The front of an 83 kg floor robot must yield when it touches something, and report it. Positions are from the robot's middle, the floor, and the front face of two fixed guide plates.
- Travel: 40 mm rearward, with some tilt.
- Four 8 mm shoulder screws guide it, at ±100 mm and 55 and 105 high. They seat 56 ahead, with M6 ends; springs of 13 mm diameter press there too.
- Two switch plungers at ±80, 80 high, end 51 ahead.
- After 40 mm it stops against the plates at ±122, between 50 and 110 high, with up to 500 N on one side.
- A caster below, up to 65 high, sweeps to 28.2 ahead of the plates at the middle.
- It fills an opening whose top is 122 high, keeps 30 off the floor, and covers both front corners. It may reach 80 ahead.
- An 8 mm foam strip is stuck on its face.
- 1,000 a year.

A wrapped face with guides, strikers and stops on its back is one injection moulding at this volume. ABS is tough enough for knocks, and everything is drawn forward.

The wall is 3 mm thick, and the corners have a 50 mm radius in plan. The upper rim is 25 mm deep, the lower only 5. The face stands 77.4 mm ahead of the plates, so at full travel that lower rim passes the caster by 4.2 mm; one as deep as the upper would hit it. With the face 4 mm further back, only 0.2 mm would be left. One degree of tilt about the lower ends of the stops already takes 0.3 mm, so the rim could then hit the wheel.

Four 14 mm bosses take M6 inserts and seat the springs. Two short upright ribs, crossed by one long thin rib, end 51 mm ahead of the plates and meet the switch plungers.

The end stops are crossed ribs that begin 40 mm ahead of the plates. Each has about 190 mm² of end face, so 500 N presses with under 3 MPa.

Ribs are 1.4 to 2 mm thick at their free ends, and their draft makes that 1.9 to 2.7 mm at their roots, which have 0.8 mm radii. That is up to 89% of the wall, so sink marks must be expected on the face; the foam covers them. The gate is in the middle of the face, where the foam hides it.

The model, in CadQuery:

```python
"""Bumper. It wraps both front corners.

x is the robot's right, y is forward and z is up from the floor; y = 0 is under the robot's rear wall, and the guide plates' front face is at y = 552."""

import math

import cadquery as cq

WALL = 3
CORNER_R, ROOT_R = WALL / 2, 0.8  # inside the mouldings, and at the roots of their ribs and bosses
SKIRT_Z = 30
BUMPER_FACE = [(-247, 518), (-205, 623, 50), (0, 633, 3000), (205, 623, 50), (247, 518)]  # in plan, under its foam; so far forward that the lower rim clears the caster by 4.2 at full travel
BUMPER_END = 528
BUMPER_Z = 122
BUMPER_RIMS = (5, 25)
BUMPER_TRAVEL = 40
PLATE = 4
BUMPER_LUG_Y, GUIDE_X, GUIDE_Z, GUIDE_L, SWITCH_X, BUMP_STOP_X, SWITCH_Z = 548, 100, (55, 105), 60, 80, 122, 80
SIDES = (-1, 1)
DRAFT = math.tan(math.radians(0.6))


def beside(path, gap):
    """The line that runs gap to the left of path, with its corner radii."""
    ways = [(cq.Vector(*b[:2]) - cq.Vector(*a[:2])).normalized() for a, b in zip(path, path[1:])]
    line = []
    for p, a, b in zip(path, ways[:1] + ways, ways + ways[-1:]):
        mitre = (a + b) * (gap / (1 + a.dot(b)))
        line.append((p[0] - mitre.y, p[1] + mitre.x, *[r - gap if a.cross(b).z > 0 else r + gap for r in p[2:]]))
    return line


def pair(point):
    return [(-point[0], *point[1:]), point]


def boss(x, z, y, length, d, pilot):
    """A cored screw boss that runs from its seat to the wall."""
    flare = length * DRAFT
    return (
        cq.Workplane("XY", origin=(x, 0, z))
        .polyline([(pilot / 2, y), (d / 2, y), (d / 2 + flare, y + length), (pilot / 2 - flare, y + length)])
        .close()
        .revolve(360, (0, 0, 0), (0, 1, 0))
    )


def drafted_ribs(y, points, w, h, length):
    """Ribs of w by h at their rear end, y, that thicken towards the wall."""
    flare = 2 * length * DRAFT
    rib = (
        cq.Workplane("XY")
        .rect(w, h)
        .workplane(offset=-length)
        .rect(w + flare, h + flare)
        .loft(ruled=True)
        .val()
    )
    return (
        cq.Workplane("XZ", origin=(0, y, 0))
        .pushPoints(points)
        .eachpoint(lambda loc: rib.moved(loc), useLocalCoordinates=True)
        .combine()
    )


GUIDES = [(s * GUIDE_X, z) for s in SIDES for z in GUIDE_Z]
GUIDE_Y = BUMPER_LUG_Y + GUIDE_L  # where the shoulder screws seat
STRIKER_Y = BUMPER_LUG_Y + BUMPER_TRAVEL + 15
BUMP_STOP_Z = (SWITCH_Z - 14, SWITCH_Z + 14)  # cross ribs


def nose_prism(inset=0, back=0, top=170):
    """All that lies behind the bumper's face, less inset, and moved back."""
    face = beside(BUMPER_FACE, -inset)
    points = [(face[0][0] - 2, 400), *[p[:2] for p in face], (face[-1][0] + 2, 400)][::-1]
    profile = cq.Sketch().polygon([*points, points[0]])
    for x, y, r in (p for p in face if len(p) == 3):
        profile = profile.reset().vertices(cq.selectors.NearestToPointSelector((x, y, 0))).fillet(r)
    return cq.Workplane("XY", origin=(0, -back, 0)).placeSketch(profile.reset()).extrude(top)


def bumper_body(inset=0, corner=0):
    z0, z1, depth = SKIRT_Z + inset, BUMPER_Z - 1 - inset, 120
    body = (
        cq.Workplane("YZ", origin=(-300, 0, 0))
        .polyline([
            (BUMPER_END, z0),
            (BUMPER_END + depth, z0 + depth * DRAFT),
            (BUMPER_END + depth, z1 - depth * DRAFT),
            (BUMPER_END, z1),
        ])
        .close()
        .extrude(600)
        .intersect(nose_prism(inset))
    )
    if corner:
        body = body.edges("not(|Z or <Y)").fillet(corner)
    return body


bumper = bumper_body().cut(bumper_body(WALL, CORNER_R))
for rim, top in zip(BUMPER_RIMS, (SWITCH_Z, 170)):
    bumper = bumper.cut(nose_prism(WALL, rim - WALL, top))

# strikers and bump stops, with rounded corners where the stops' ribs cross
stops, stop_y = pair((BUMP_STOP_X, SWITCH_Z)), BUMPER_LUG_Y + PLATE + BUMPER_TRAVEL
ribs = (
    drafted_ribs(STRIKER_Y, pair((SWITCH_X, SWITCH_Z)), 2, 16, 40)
    .union(drafted_ribs(STRIKER_Y, [(0, SWITCH_Z)], 380, 1.4, 40))
    .union(drafted_ribs(stop_y, stops, 2, 60, 50))
    .union(drafted_ribs(stop_y, [(x, z) for x, _ in stops for z in BUMP_STOP_Z], 20, 2, 50))
    .edges()
    .filter(
        lambda e: e.Length() > 40
        and abs(abs(e.Center().x) - BUMP_STOP_X) < 5
        and abs(e.Center().z - SWITCH_Z) < 20
    )
    .fillet(CORNER_R)
)
for x, z in GUIDES:
    ribs = ribs.union(boss(x, z, GUIDE_Y, 30, 14, 7.1))  # bores for the M6 inserts, drawn at the root of their knurls; the inserts' data sheet gives the size to mould
ribs = ribs.intersect(nose_prism(WALL / 2))

# the roots of the ribs and bosses, and the bottoms of the bores, on the inside of the wall
result = (
    bumper.union(ribs)
    .edges(cq.selectors.BoxSelector((-200, 612, 45), (200, 640, 114), boundingbox=True))
    .fillet(ROOT_R)
)
```
